A robot's forearm leaves its elbow joint at a right angle, and this piece makes the corner. Measure from the point where the joint's axis and the forearm's axis cross.

- Joint flange: face 55.5 mm along the joint axis, outside Ø118, bore Ø104 x 13.5 deep, 12 radial M4 screws 8.3 mm in. A Ø3 dowel stands at radius 49, on the forearm's side.
- Forearm tube: end face 60 mm along the forearm axis, outside Ø85, bore Ø76 x 22 deep, 20 radial M4 screws 8.3 mm in.
- Both connections keep out coolant mist. The screws reach through to the hollow, so their heads carry a sealing coat, and a rubber band covers each row.
- A stop puts 240 N m on the joint and about 220 N m of bending on the tube's end.
- A wire bundle turns the corner inside.
- People work alongside: no edges or pinch points.
- 1,000 a year, as light as is sensible.

The piece is a hollow, curved body that changes from Ø118 to Ø85 within a few centimetres. Welding it from tube would leave seams to dress, and milling can't reach round the inside. I cast it in A356 in a gravity die with a sand core. The rounded sections let the die open on the plane of the bend, and 1,000 a year pays for it.

The wall is about 4.5 mm, and thicker at the inside of the bend. The skin swells smoothly round the outside, with no edge to catch a hand. Both ends carry spigots, turned after casting: Ø103.9 x 13.3 into the joint flange and Ø75.96 x 21.8 into the tube. The longer one steadies the forearm against tilting. Each has an O-ring groove near its root and radial M4 threads.

The walls at the threads are 6 and 6.5 mm thick, about one and a half screw diameters. Across the forearm's row of threads, 220 N m gives about 15 MPa. The joint-side spigot has a Ø3.1 dowel hole, 5 mm deep, which sets the angle at assembly.

The model, in build123d:

```python
"""Elbow."""

import math
from functools import cache
from build123d import *

class Sizes:
    """A set of named sizes."""

    def __init__(self, **sizes):
        vars(self).update(sizes)


ELBOW_OFFSET = 131.5
PLAY = 0.02
LEAD_IN = 0.5
LARGE_PLAY, LARGE_RADIUS = 0.05, 50  # large spigots take more play
DRAW = 0.1  # a countersink lies this much further from the seam than its thread, so the heads' cones wedge the end faces together
SHOULDER_SEAM = Sizes(name="Shoulder", band_name="Shoulder band", r=74.5, ring=9.4, band=10, rubber=0.9, grip=0.7, spigot=67.5, bore=61, screw=(4, 12), screws=32, dowel=(3, 12))
ELBOW_SEAM = Sizes(name="Elbow", band_name="Elbow band", r=59, ring=3.4, band=10, rubber=0.8, grip=0.45, spigot=52, bore=46, screw=(4, 12), screws=12, dowel=(3, 8))
ARM_SEAM = Sizes(name="Arm", band_name="Elbow band", r=59, ring=3.4, band=10, rubber=0.8, grip=0.45, spigot=54.5, bore=48, screw=(4, 10), screws=20, dowel=None)
ROOT_SEAM = Sizes(**vars(ARM_SEAM) | {"screws": 32})
FORE_SEAM = Sizes(name="Wrist", band_name="Forearm band", r=42.5, ring=3.4, band=10, rubber=0.8, grip=0.45, spigot=38, bore=31.5, screw=(4, 10), screws=20, dowel=None, depth=22)
WRIST_SEAM = Sizes(name="Wrist", band_name="Wrist band", r=42.5, ring=2.3, band=7.8, rubber=0.8, grip=0.45, spigot=38, bore=33, screw=(3, 8), screws=8, dowel=(2.5, 6))
RUNNING_GAP, SPIGOT_GAP, BAND_LIP = 0.5, 0.2, 0.6
GROOVE_AT = 1.5
GROOVE_WIDTH = 2.15
GROOVE_DEPTH = 1.25
RIM = Sizes(gap=0.25, collar=3, seat=1, track=2, step=1, seal=0.5)
DOWEL_DEPTH = 5
GEAR_32 = Sizes(size=32, ratio=120, r=71, length=42, outer=29.5, bolts=66, screw=(5, 45), hub=57.5, hub_bolts=50, hub_screw=(5, 16), hub_screws=16, spline=41, cam=14, seals=(44.5, 61), grams=(1450, 1300, 340))
GEAR_25 = Sizes(size=25, ratio=100, r=55, length=34, outer=23, bolts=51, screw=(4, 35), hub=44, hub_bolts=38.5, hub_screw=(4, 12), hub_screws=16, spline=31.5, cam=11, seals=(34, 47), grams=(680, 600, 160))
GEAR_17 = Sizes(size=17, ratio=100, r=40, length=26.5, outer=19.5, bolts=37, screw=(3, 30), hub=31, hub_bolts=27, hub_screw=(3, 10), hub_screws=16, spline=22, cam=8, seals=(23.5, 33.5), grams=(310, 255, 60))
CAM_INSET = 2.5
GEAR_EFFICIENCY = 0.75
MOTOR_115 = Sizes(r=57.5, bore=38, stack=25, turns=7, torque=3.9, constant=0.19, wire="AWG14", grams=(880, 320))
MOTOR_94 = Sizes(r=47, bore=32.5, stack=18, turns=5, torque=1.9, constant=0.15, wire="AWG16", grams=(430, 190))  # the elbow's rated torque asks 16 kPa of its air gap
MOTOR_64 = Sizes(r=32, bore=20.5, stack=8, turns=5, torque=0.5, constant=0.14, wire="AWG22", grams=(160, 40))
BEARING = Sizes(bore=12.5, r=18.5, width=7, race=14.4, ball=1.3, boss=20.5, under=4.2)  # 6805 on the motor shaft; under: its depth below the brake floor
SEAL_WIDTH = 4
SHOULDER = Sizes(name="Shoulder", seam=SHOULDER_SEAM, gear=GEAR_32, motor=MOTOR_115, out=100, top=92, skin=(75, 75, 72.5), rim=(49.5, 22), lid=(61, 17.5), edge=5, bevel=5,
                 web=8, plate=5.5, cover=7, pilot=1.5, room=70, bolts=64.5, cover_screw=(4, 16), pillar=(4, 60), pillars=(45, 135, 225, 315), rated=281, peak=353, speed=120)
ELBOW = Sizes(name="Elbow", seam=ELBOW_SEAM, gear=GEAR_25, motor=MOTOR_94, out=76, top=79, skin=(59.5, 61, 58.5), rim=(43, 22), lid=(53, 18), edge=5, bevel=4,
              web=5, plate=4, cover=6, pilot=1.5, room=56, bolts=50.5, cover_screw=(4, 12), pillar=(4, 55), pillars=(0, 120, 240), rated=140, peak=157, speed=180)
WRIST = Sizes(name="Wrist", seam=WRIST_SEAM, gear=GEAR_17, motor=MOTOR_64, out=55, top=60, skin=(43.2, 45, 42), rim=(29.2, 23.5), lid=(36.5, 20.5), edge=4, bevel=3,
              web=3.5, plate=3, cover=5, pilot=1, room=40.5, bolts=37, cover_screw=(3, 10), pillar=(3, 40), pillars=(0, 120, 240), rated=35, peak=54, speed=180)
for s in (SHOULDER_SEAM, ELBOW_SEAM, ROOT_SEAM, ARM_SEAM, FORE_SEAM, WRIST_SEAM):
    s.band_top = s.ring + s.band
    s.skirt = s.band_top + BAND_LIP
    s.depth = getattr(s, "depth", s.skirt - 0.5)
    s.length = s.depth - SPIGOT_GAP
    s.row = s.ring + s.band / 2 - DRAW
    s.dowel_at = (s.spigot + s.bore) / 2
for j in (SHOULDER, ELBOW, WRIST):  # heights above the output face
    j.gear_at = j.seam.depth + j.web
    j.plate_at = j.gear_at + j.gear.length
    j.ledge = j.plate_at + j.plate
    j.stack_at = j.ledge + 1 + j.motor.turns
    j.stack_top = j.stack_at + j.motor.stack
    j.deck = j.stack_top + j.motor.turns + 1 + j.pilot
    j.floor = j.deck + j.cover
    j.cam_at = j.gear_at + CAM_INSET
    j.seal_at = j.ledge - BEARING.width - 1 - SEAL_WIDTH
    j.mouth, j.track, j.lip_at = j.gear.r + RIM.seat, j.gear.r - RIM.track, j.gear_at - RIM.seal
    j.amps = round(j.rated / (j.gear.ratio + 1) / GEAR_EFFICIENCY / j.motor.constant, 1)
    j.bottom = j.seam.skirt + RUNNING_GAP - j.out
SHOULDER.cover_screws = (25, 90, 155, 205, 270, 335)
ELBOW.cover_screws = WRIST.cover_screws = (38, 85, 136, 224, 275, 322)
BEND_X, BEND_Z, BEND_WALL, BEND_BULGE = 60, ELBOW_OFFSET - ELBOW.out, 4.5, 0.08  # the rounded elbow
SHOULDER.spring, ELBOW.spring, WRIST.spring = Sizes(load=380, waves=4, thick=0.78), Sizes(load=190, waves=4, thick=0.39), Sizes(load=67, waves=3, thick=0.39)  # the shoulder's has two nested turns
SHOULDER.leads = Sizes(tie=18, tube=(54, 36), neck=(67, 100), motor=129, thermistor=104)
ELBOW.leads = Sizes(tie=24, tube=(58, 30), neck=(58, 37), motor=116, thermistor=89)
WRIST.leads = Sizes(tie=13, tube=(40, 25), neck=(52, 38), motor=84, thermistor=69)
LARGE_BOARD = Sizes(name="Large drive board", r=46, bay=39, sockets={"J1": (-5, 15, 0), "J2": (-15, 0, 90), "J3": (19, 16, 0), "J4": (20, 1, 90), "J5": (4.2, -24, 0), "J6": (-28, 17, 0), "J8": (-20, -15, 0), "J9": (32, 2, 90)})
WRIST_BOARD = Sizes(name="Wrist drive board", r=39, bay=28, sockets={"J1": (-15, -17.5, -90), "J2": (-15, 0, 90), "J3": (-15, 17.5, -90), "J4": (15, 3, 90), "J5": (3, -30, 0), "J6": (-28, 15, 90), "J8": (2, 29, 0), "J9": (23, -2, 90)},
                    peg=1.7, pegs=[(5.5, -27.5), (5.5, -32.5)])
SHOULDER.board, ELBOW.board, WRIST.board = LARGE_BOARD, LARGE_BOARD, WRIST_BOARD
DOWN = (Align.CENTER, Align.CENTER, Align.MAX)


def polar(r, angle):
    return r * math.cos(math.radians(angle)), r * math.sin(math.radians(angle))


def spaced(count):
    """Even angles that straddle zero."""
    return [(k + 0.5) * 360 / count for k in range(count)]


def chamfered(points):
    """A line of points; a third number breaks that corner by so much."""
    out = []
    for k, (x, y, *size) in enumerate(points):
        for other in (points[k - 1], points[(k + 1) % len(points)]) if size else ():
            share = size[0] / math.dist((x, y), other[:2])
            out.append((x + (other[0] - x) * share, y + (other[1] - y) * share))
        if not size:
            out.append((x, y))
    return out


def half_section(points):
    """A face to revolve about z, from (radius, height) points."""
    return Face(Wire.make_polygon([(r, 0, z) for r, z in chamfered(points)]))


def sliding(r):
    """The radius of a register that slides into a bore of radius r."""
    return r - (LARGE_PLAY if r > LARGE_RADIUS else PLAY)


def radial(r, angles, z):
    """Places on a cylinder, z outward."""
    return [Rot(0, 0, a) * Pos(r, 0, z) * Rot(0, 90, 0) for a in angles]


def loop_through(points):
    return Wire([Edge.make_spline(points, periodic=True, parameters=list(range(len(points) + 1)))])


def spigot_profile(s):
    r, groove_end = sliding(s.spigot), GROOVE_AT + GROOVE_WIDTH
    return [(s.bore, -1), (r, -1), (r, GROOVE_AT), (s.spigot - GROOVE_DEPTH, GROOVE_AT), (s.spigot - GROOVE_DEPTH, groove_end), (r, groove_end), (r, s.length, LEAD_IN), (s.bore, s.length)]


@cache
def spigot(s):
    """The spigot that a casting ends in, with O-ring groove, radial threads and dowel hole."""
    with BuildPart() as part:
        revolve(half_section(spigot_profile(s)).rotate(Axis.Z, 180), Axis.Z)
        with Locations(radial(s.spigot, spaced(s.screws), s.row)):
            Cylinder(s.screw[0] / 2, s.spigot - s.bore + 1, align=DOWN, mode=Mode.SUBTRACT)
        if s.dowel:
            with Locations((s.dowel_at, 0, s.length)):
                Cylinder(s.dowel[0] / 2 + 0.05, DOWEL_DEPTH, align=DOWN, mode=Mode.SUBTRACT)
    return part.part


BEND_ENDS = (Pos(0, 0, BEND_Z), Pos(BEND_X, 0, 0) * Rot(0, 90, 0))


def bend(wall=0):
    """The elbow's skin, through sections that fan from the joint flange's face to the forearm; with a wall, its room."""
    big, small, first, loops = ELBOW_SEAM.r, WRIST_SEAM.r, 3 * bool(wall), []
    for k in range(9):
        c, s = (abs(v) for v in polar(1, first + k * (90 - 2 * first) / 8))
        inner = Vector(BEND_X - (BEND_X - big) * c, 0, BEND_Z - (BEND_Z - small) * s) - Vector(s, 0, c) * wall * 0.7
        across = (Vector(BEND_X - (BEND_X + big) * c, 0, BEND_Z - (BEND_Z + small) * s) - inner) * (1 + BEND_BULGE * (2 * s * c) ** 2)
        plane = Plane(inner + across / 2, x_dir=-across, z_dir=across.cross(Vector(0, 1, 0)))
        a, b = across.length / 2 - wall, small + (big - small) * c - wall
        loops.append(loop_through([plane.from_local_coords((polar(a, t)[0], polar(b, t)[1])) for t in range(0, 360, 12)]))
    return Solid.make_loft(loops)


ends = [(place, s, spigot(s)) for place, s in zip(BEND_ENDS, (ELBOW_SEAM, FORE_SEAM))]
with BuildPart() as elbow:
    add(bend())
    add(bend(BEND_WALL), mode=Mode.SUBTRACT)
    for place, s, end in ends:
        with Locations(place):
            Cylinder(s.bore, 20, mode=Mode.SUBTRACT)
            add(end)

result = elbow.part
```
